- Links the two floor plates that carry the drive shafts of a table track, and holds the middle bearing of one shaft.
- The floor plates are 12 mm thick and 450 mm long in the track's direction, with 2140 mm between their facing edges. Both are anchored to the floor.
- The bearing's stand has a foot 80 mm long in the track's direction and 12 mm thick. The shaft's axis is 80 mm above the floor.
- Load: part of the shaft's weight, about 100 N. The shaft's three bearings must stay in line during transport and setting down.
- Lies on a concrete floor. 40 a year.

Once the two plates are anchored, this part carries almost nothing. Its work is to make them one unit, so that the shaft's bearings are lined up in the shop and not on site.

A flat strip with an upright rib does that: both are S235, laser cut, the strip 2140 x 170 x 12 mm and the rib 2110 x 60 x 12 mm. The strip is welded edge to edge with the floor plates. At the same 12 mm it lies flat on the floor with them, and the middle bearing's stand can have the same height as the outer ones.

The 170 mm width leaves room for the stand's 80 mm foot to one side of the strip's centre line, with 5 mm left at the edge for the weld. In its own plane the strip is stiff, so it keeps the plates square. Without the rib it bends easily up and down: hung by the middles of the two floor plates, it sags about 15 mm between its ends under its own 34 kg and tilts the plates, which leaves the middle bearing about 25 mm below the line of the outer two. The rib makes it about 30 times as stiff and brings it to 46 kg. The middle bearing then hangs about 2 mm low, with the shaft's 100 N on it. The 30 mm shaft, on outer bearings 3 m apart, bends that far under some 30 N, and the steel springs back when the unit is set down. So the unit can be lifted by its two floor plates alone, and rest on them in transport.

The rib stands 55 mm from the strip's centre line, on the side away from the bearing's stand, where it is clear of the shafts. It ends 15 mm short of the strip's ends, to leave room for the welds to the floor plates. It is held by short fillet welds on alternate sides; they lie within 10 mm of the height at which the rib neither stretches nor shortens when the strip bends up and down, so they hardly bow the strip.

On an uneven floor, the plates must be shimmed to one level before they are anchored, and high enough that no hump lifts the strip. Over a hollow the strip sags only about 0.5 mm, so it needs no shims of its own. It has no anchor holes, as the plates have their own.

The model, in CadQuery:

```python
"""Bed tie."""

import cadquery as cq

SLEEPER_X = 1420
BED_X = 700
TIE_X, TIE_Y, TIE_T = 2 * SLEEPER_X - BED_X, 170, 12  # lies on z = 0
TIE_RIB_X, TIE_RIB_H, TIE_RIB_T = TIE_X - 30, 60, 12
TIE_RIB_Y = -55  # stands on edge, clear of the shafts and the middle stand; without it the unit sags when it is lifted

result = (
    cq.Workplane("XY")
    .rect(TIE_X, TIE_Y)
    .extrude(TIE_T)
    .union(
        cq.Workplane("XY", origin=(0, TIE_RIB_Y, TIE_T))
        .rect(TIE_RIB_X, TIE_RIB_T)
        .extrude(TIE_RIB_H)
    )
)
```
